If a robot's control fails, a lug on its turret hits a swinging lever, which crushes a tube. This block holds lever and tubes. 300 a year, outside the robot's seals, among coolant.

Origin: lever's pivot, in the block's front face; pivot axis runs backward; mm.
- Seat on the base: level, 14 below. Two M8 × 50 screws, 25 back, 15 to each side; 16 of thread below the seat. The seat's pocket will follow the block's outline.
- Turret and lug sweep past from 22 above, over the front 11 only.
- Lever: 15 thick, flush in front, hub radius 10.5, length 40, swings 26° each way, on a 14 mm pin from behind.
- Two crush tubes, 15 diameter, 22 long, with 5 × 4 pegs: feet 31.8 to each side, 3.8 below, 7.5 back, rising inward at 46°. Each folds at about 28 kN and bulges.

A tube's foot presses on 157 mm² round its peg, so 28 kN makes about 180 MPa on average. C45 yields near 300 MPa, so the block should survive while the tube is spent. It is milled from bar.

The front is 82 mm wide, to stand behind both tubes, and the back narrows to 42 mm. A notch 15.2 mm deep takes the lever with 0.2 mm of play. Its two sides slope so that each is square to its tube, and a reamed hole there takes the peg. Two shallow round pockets, 18 mm wide and 3 mm deep, give the folding tubes room to bulge backward.

Behind the notch 17.8 mm of steel remain, and the pivot's bore runs through all of it. The top lies 19 mm above the pivot, 3 mm under the turret. The two M8 screws pass through the full height of 33 mm, which leaves 17 mm of a 50 mm screw for the base.

The part in build123d (millimetres):

```python
"""Stop block. The lever's pivot lies at (-120, 0, 203) here, not at the origin; the front looks toward +X, and +Z is up."""

import math
from collections import namedtuple
from build123d import *

Screws = namedtuple("Screws", "at size length norm", defaults=["ISO4762"])
CLEARANCE = {3: 3.4, 4: 4.5, 5: 5.5, 6: 6.6, 8: 9}
DOWEL_D = 5
STOP_FLOOR, STOP_TOP, STOP_BACK, STOP_FRONT, STOP_CORNER = 189, 222, -153, -120, 5.5
STOP_HALF, STOP_WING, STOP_BACK_HALF, STOP_SOLE, STOP_NOTCH_R = 41, 11, 21, 3, 5
STOP_PIVOT_Z = 203
STOP_PLAY = 0.2
PIVOT_D = 14
LEVER_T = 15
LEVER_L = 40
LEVER_WAIST = 5
LEVER_FLARE = 10
LEVER_LEAN = 26
BUFFER_D = 15
BUFFER_L = 22
BUFFER_AT = 12
BUFFER_SLANT = 46
BUFFER_PEG = (DOWEL_D + 0.01, 4)
FOLD_ROOM = (18, 3)
STOP_SCREWS = Screws([(-145, -15), (-145, 15)], 8, 50)
ADD = Mode.ADD
CUT = Mode.SUBTRACT
CENTRE = ((0, 0),)
FRONT = Plane.YZ
UP = Plane.XY


def moved(plane, x=0, y=0, z=0):
    """The plane with its origin at that point of its own."""
    return Plane(plane.from_local_coords((x, y, z)), x_dir=plane.x_dir, z_dir=plane.z_dir)


def within(frame, plane):
    """A plane of a piece, where that piece sits."""
    return Plane(frame.location * plane.location)


def outline(points):
    """A sketch through (x, y) corners; a third number rounds that corner."""
    with BuildSketch() as sketch:
        Polygon(*[p[:2] for p in points], align=None)
        for x, y, r in (p for p in points if len(p) == 3):
            fillet(sketch.vertices().sort_by_distance((x, y, 0))[0], r)
    return sketch.sketch


def prism(shape, z0, z1, plane=UP, mode=ADD, taper=0):
    """Extrudes a sketch, or a list of corners, from one height of the plane to another."""
    sketch = outline(shape) if isinstance(shape, list) else shape
    extrude(plane.offset(z0) * sketch, abs(z1 - z0), dir=plane.z_dir * math.copysign(1, z1 - z0), taper=taper, mode=mode)


def rounds(d, z0, z1, plane=UP, at=CENTRE, mode=ADD):
    """Round bosses, or flat-bottomed holes, between two heights."""
    with Locations(*[moved(plane, x, y, (z0 + z1) / 2) for x, y in at]):
        Cylinder(d / 2, abs(z1 - z0), mode=mode)


def dowel_fit(tight):
    return DOWEL_D + (-0.02 if tight else 0.03)


STOP_SIDE = [(STOP_FRONT, STOP_HALF, STOP_CORNER), (STOP_FRONT - STOP_WING, STOP_HALF, STOP_CORNER), (STOP_BACK, STOP_BACK_HALF, STOP_CORNER)]
STOP_PLAN = STOP_SIDE + [(x, -y, r) for x, y, r in reversed(STOP_SIDE)]
STOP_FACE = moved(FRONT, 0, STOP_PIVOT_Z, STOP_FRONT)  # looks forward, from the lever's pivot
STOP_NOTCH = LEVER_T + STOP_PLAY


def buffer_seat(side, rise=0):
    """Looks along a buffer, from its foot. The lever, leaning that way, lies on the inner edge of its mouth."""
    edge = Vector(LEVER_WAIST, BUFFER_AT).rotate(Axis.Z, -LEVER_LEAN - LEVER_FLARE)
    across, along = (Vector(way).rotate(Axis.Z, -BUFFER_SLANT) for way in ((0, 1), (-1, 0)))
    foot = edge + across * BUFFER_D / 2 + along * (rise - BUFFER_L)
    return within(STOP_FACE, Plane((side * foot.X, foot.Y, -LEVER_T / 2), x_dir=(0, 0, 1), z_dir=(side * along.X, along.Y, 0)))


BUFFERS = [buffer_seat(side) for side in (-1, 1)]
FOLDS = [tuple(STOP_FACE.to_local_coords(buffer_seat(side, BUFFER_L / 2).origin))[:2] for side in (-1, 1)]


def stop_notch():
    """The room in which the lever swings, between the two slanted seats of the buffers."""
    foot, sole, top = STOP_FACE.to_local_coords(BUFFERS[1].origin), STOP_FLOOR + STOP_SOLE - STOP_PIVOT_Z, LEVER_L - STOP_NOTCH_R
    side = [(foot.X + (y - foot.Y) * math.tan(math.radians(BUFFER_SLANT)), y) for y in (sole, top)]
    return [(*side[0], STOP_NOTCH_R), side[1], (-side[1][0], top), (-side[0][0], sole, STOP_NOTCH_R)]


with BuildPart() as stop:
    prism(STOP_PLAN, STOP_FLOOR, STOP_TOP)
    prism(stop_notch(), 0, -STOP_NOTCH, STOP_FACE, CUT)
    rounds(FOLD_ROOM[0], -STOP_NOTCH, -STOP_NOTCH - FOLD_ROOM[1], STOP_FACE, FOLDS, CUT)
    rounds(PIVOT_D, -STOP_NOTCH, STOP_BACK - STOP_FRONT, STOP_FACE, mode=CUT)
    rounds(CLEARANCE[STOP_SCREWS.size], STOP_FLOOR, STOP_TOP, at=STOP_SCREWS.at, mode=CUT)
    for foot in BUFFERS:
        rounds(dowel_fit(True), 0, -BUFFER_PEG[1] - 1, foot, mode=CUT)

result = stop.part
```
